- Joins the inner race of a slewing ring to the turret plate above it, on a bomb disposal robot.
- Datum: the race's top face, z = 0, on the turning axis.
- Race: 170 mm bore, 235 mm outside, twelve 9 mm holes on a 195 mm circle.
- Turret plate: underside at z = 23, with a recess 170 mm across and 16 mm deep. Twelve M8 threads line up with the race's holes.
- Fixed deck: from z = 2 to 14, with a 223 mm hole round the axis.
- A V-ring for a 220 mm seat turns with the turret and presses on the deck's top face.
- The joint with the turret plate lies outside the V-ring and is bedded in flange sealant.
- A slip ring and cables need 140 mm free through the middle.
- Loads: 850 N m tilting, 1.4 kN down, 440 N m turning.
- Outdoors, in rain and mud. 20 a year.

The part is a spacer that must centre two neighbours on one axis and give a seal its seat. All of that is round, so I turn it from 6061-T6 and drill the holes.

The body is 23 mm high, which sets the turret plate's height. A spigot of 169.94 mm, 4 mm high, stands on each face and enters the 170 mm bores with 0.06 mm of play. The spigots centre the turret, so the screws only clamp.

The outside is 220 mm. That is the V-ring's seat, and it runs 1.5 mm clear inside the deck's hole. The bore is 156 mm, which leaves 7 mm of wall in the spigots and more than the cables need.

Twelve 9 mm holes on 195 mm let long M8 screws pass from the race into the turret plate. Tilting loads the worst screw with 4 × 850 / (12 × 0.195) = 1.5 kN, little for an M8.

The model, in CadQuery:

```python
"""Turret hub, drawn in the robot's place: z = 0 is the ground, and the race's top face, the brief's datum, is at z = 413."""

import cadquery as cq

FRAME_TOP = 415
BASE_Z = (436, 466)
RING_INNER_CIRCLE = 195
RING_PILOT_D = 169.94
CLEAR = {3: 3.4, 4: 4.5, 5: 5.5, 6: 6.6, 8: 9, 10: 11}  # ISO 273 medium

foot = FRAME_TOP - 2

flange = (
    cq.Workplane("XY", origin=(0, 0, foot))
    .circle(220 / 2)
    .extrude(BASE_Z[0] - foot)
    .faces("<Z").edges().chamfer(1)
    .faces(">Z").edges().chamfer(0.5)
)
pilots = (
    cq.Workplane("XY", origin=(0, 0, foot - 4))
    .circle(RING_PILOT_D / 2)
    .extrude(BASE_Z[0] - foot + 8)
    .faces("<Z or >Z").edges().chamfer(0.8)
)

result = (
    flange.union(pilots)
    .faces(">Z").workplane(origin=(0, 0, 0))
    .hole(156)
    .faces("<Z or >Z").edges(cq.selectors.RadiusNthSelector(0)).chamfer(0.5)
    .faces(">Z").workplane(origin=(0, 0, 0))
    .polarArray(RING_INNER_CIRCLE / 2, 0, 360, 12)
    .hole(CLEAR[8])
)
```
